Design the arm that carries one motor of a quadcopter. The same piece must fit all four corners, and 1,600 a year are needed. Coordinates are in mm from the craft's middle.

- The motor axis is at (83.1, 83.1). Four M3 screws on a 16 mm circle lie along x and y from the axis. A screw head 4.7 mm across hangs 1.1 mm below the motor's face.
- Two plates, 6 mm apart, grip the root with M3 screws at (17.8, 25.4) and (5.7, 16.4).
- A screw head, 5.7 mm across, hangs from the upper plate at (15.25, 15.25).
- With its two screws out, the arm must slide outwards past that head.
- The next arm begins at x = 0. A web stands at x = 18.2 to 20.7, up to y = 18.3.
- The arm's end bears on a key between the plates, whose flank runs from (0, 13.6) to (5.5, 7.5).
- Thrust is 17 N upwards; the tip should bend less than 1 mm.
- Three 1.7 mm wires lie along the top.
- The motor, 28.8 mm across, should not be first to hit a wall.
- The workshop has no carbon-fibre sheet.

With carbon fibre ruled out, stiffness decides the material. Routed 7075-T6 fills the 6 mm gap, and the shank tapers from 10.6 to 9.4 mm.

Three windows, 18 × 4.8 mm, lie under the wires and save about 4 g. The worst section is at the first one, with 5.8 mm of width left and the thrust 72 mm away: 17 × 72 / (5.8 × 6² / 6) = 35 MPa, against a yield near 500. Even with the narrowest windowed section all along, the tip bends 0.6 mm.

All features go straight through, so the arm works either way up and fits both hands of corner. The notch for the hanging screw head is 6.4 mm wide and open towards the root, which lets the arm slide out.

A 6.5 mm hole clears the screw under the motor. Beyond the motor the arm runs to a point 26 mm from the axis, 12 mm past the motor's rim. No hole or slot is narrower than 2.7 mm, so a 2.5 mm cutter does it all.

CAD program (CadQuery, mm):

```python
"""Arm. Its origin is on the motor axis, in the underside; x points outwards along the craft's diagonal."""

import math
import cadquery as cq

REACH = 117.5  # middle to motor axis: a 235 diagonal
ARM_T = 6
M3_HOLE = 3.2
POST = (17.8, 25.4)
STACK = 30.5  # standard flight stack pattern, M3
FIT = 0.2  # gap between neighbouring arms, half of it on each side of x = 0
SHANK_W, NECK_W, TAPER_FROM = 10.6, 9.4, 35
ROOT_SCREW, ROOT_END = (-15, 1.3), -21  # along and across the shank from the outer root screw, POST
PAD_HALF = [(-6.8, 11.6, 4), (0, 8.3, 5), (7.5, 11.8, 4), (12.5, 6, 8)]
NECK, GUARD, GUARD_R = -13, 30.2, 1.8
MOTOR_PCD, SHAFT_RELIEF = 16, 6.5  # standard 16 mm motor circle, M3
GUARD_SLOT_X, GUARD_SLOT = 11, (8, 2.7)
ARM_WINDOWS, ARM_WINDOW = (22, 42.5, 63), (18, 4.8)  # along the shank, under the motor wires
STACK_NOTCH = 6.4  # room for the head of the screw that hangs from the upper plate


def outline(corners):
    """A closed profile through corners (x, y, radius), each rounded."""
    spots, arcs = [cq.Vector(c[0], c[1]) for c in corners], []
    for k, (here, corner) in enumerate(zip(spots, corners)):
        back, on = (spots[k - 1] - here).normalized(), (spots[(k + 1) % len(spots)] - here).normalized()
        half, radius = math.acos(back.dot(on)) / 2, corner[2]
        run = radius / math.tan(half)
        arcs.append((here + back * run, here + (back + on).normalized() * (radius * (1 / math.sin(half) - 1)), here + on * run) if radius else (here,))
    profile = cq.Workplane("XY").moveTo(arcs[0][0].x, arcs[0][0].y)
    for arc, following in zip(arcs, arcs[1:] + arcs[:1]):
        if len(arc) == 3:
            profile = profile.threePointArc(arc[1], arc[2])
        if (following[0] - arc[-1]).Length > 1e-6:
            profile = profile.lineTo(following[0].x, following[0].y)
    return profile.close()


def four(x, y):
    return [(x, -y), (-x, -y), (-x, y), (x, y)]


def turned(x, y, angle):
    """The point (x, y), turned about the origin by an angle in degrees."""
    c, s = math.cos(math.radians(angle)), math.sin(math.radians(angle))
    return x * c - y * s, x * s + y * c


MOTOR_XY = REACH / math.sqrt(2)
SHANK_ANGLE = math.degrees(math.atan2(MOTOR_XY - POST[1], MOTOR_XY - POST[0]))
SHANK_L = math.dist(POST, (MOTOR_XY, MOTOR_XY))


def on_shank(along, across=0):
    """A place in the craft's coordinates, from the outer root screw; across is toward x = 0."""
    x, y = turned(along, across, SHANK_ANGLE)
    return POST[0] + x, POST[1] + y


def on_arm(x, y):
    """The same place in the arm's own coordinates."""
    x, y = turned(x, y, -45)
    return x - REACH, y


def at_centre_line(a, b):
    """Where the line through a and b meets the face between two neighbouring arms."""
    return FIT / 2, a[1] + (b[1] - a[1]) * (FIT / 2 - a[0]) / (b[0] - a[0])


MOTOR_HOLES = four(MOTOR_PCD / math.sqrt(8), MOTOR_PCD / math.sqrt(8))

half = SHANK_W / 2
root = [(*on_shank(TAPER_FROM, half), 0),
        (*at_centre_line(on_shank(0, half), on_shank(1, half)), 1),
        (*at_centre_line(on_shank(ROOT_END), on_shank(ROOT_END, 1)), 1),
        (*on_shank(ROOT_END, -half), 1), (*on_shank(TAPER_FROM, -half), 0), (*on_shank(SHANK_L + NECK, -NECK_W / 2), 8)]
pad = [(x, -y, r) for x, y, r in PAD_HALF] + [(GUARD, 0, GUARD_R)] + PAD_HALF[::-1]
corners = [(*on_arm(x, y), r) for x, y, r in root] + pad + [(*on_arm(*on_shank(SHANK_L + NECK, NECK_W / 2)), 8)]
inward = [STACK / 2 + d for d in turned(ROOT_END / 2, 0, SHANK_ANGLE)]

arm = (
    outline(corners)
    .extrude(ARM_T)
    .moveTo(0, 0)
    .circle(SHAFT_RELIEF / 2)
    .cutBlind(ARM_T)
    .pushPoints([*MOTOR_HOLES, on_arm(*POST), on_arm(*on_shank(*ROOT_SCREW))])
    .circle(M3_HOLE / 2)
    .cutBlind(ARM_T)
    # The notch is open to the root, so that the arm slides out once its two screws are drawn
    .pushPoints([on_arm(*inward)])
    .slot2D(abs(ROOT_END) + STACK_NOTCH, STACK_NOTCH, SHANK_ANGLE - 45)
    .cutBlind(ARM_T)
    .pushPoints([(GUARD_SLOT_X, 0)])
    .slot2D(*GUARD_SLOT)
    .cutBlind(ARM_T)
    .pushPoints([on_arm(*on_shank(along)) for along in ARM_WINDOWS])
    .slot2D(*ARM_WINDOW, SHANK_ANGLE - 45)
    .cutBlind(ARM_T)
)

result = arm
```
